At both ends of a servo motor's magnet rotor we need a part that closes off the magnets and offers metal to remove when the rotor is balanced.

It sits on a ground shaft seat of 24.04 mm, against the end of the rotor's core; at the front a 29 mm shaft collar, placed to suit this part, backs it up. The magnets reach 48.4 mm diameter. A glass-fibre band is wound over them and runs 1.5 mm onto this part, so the outside must continue the magnets' circle. There is 5 mm of free length at the front and the rear. It must not lead the magnets' field from pole to pole. Speed is up to 6000 rpm, both ways. We need 80,000 a year.

Steel would short the field at the magnets' ends, and aluminium gives little weight per drilled hole. Brass is non-magnetic and dense: a hole 4 mm across and 1 mm deep takes out 0.1 g.

The shape is a plain ring, 48.4 mm outside and 3 mm thick. Half of that thickness carries the band and the other half stays bare. It weighs about 35 g.

It is blanked from strip, which suits a flat ring, and the bore is then reamed to 24 mm, because a punched edge is too rough for a press fit. The 0.04 mm of grip on the shaft holds it without a key or screw. With no front or back, it can't be fitted wrongly.

The model, in CadQuery:

```python
"""Balance ring."""

import cadquery as cq

CORE_FLAT = 21.2
CORE_BORE = 24
MAGNET_T = 3
BALANCE_T = 3
MAGNETS_D = 2 * (CORE_FLAT + MAGNET_T)

outside = MAGNETS_D
bore = CORE_BORE
height = BALANCE_T

result = cq.Workplane("XY").circle(outside / 2).circle(bore / 2).extrude(height)
```
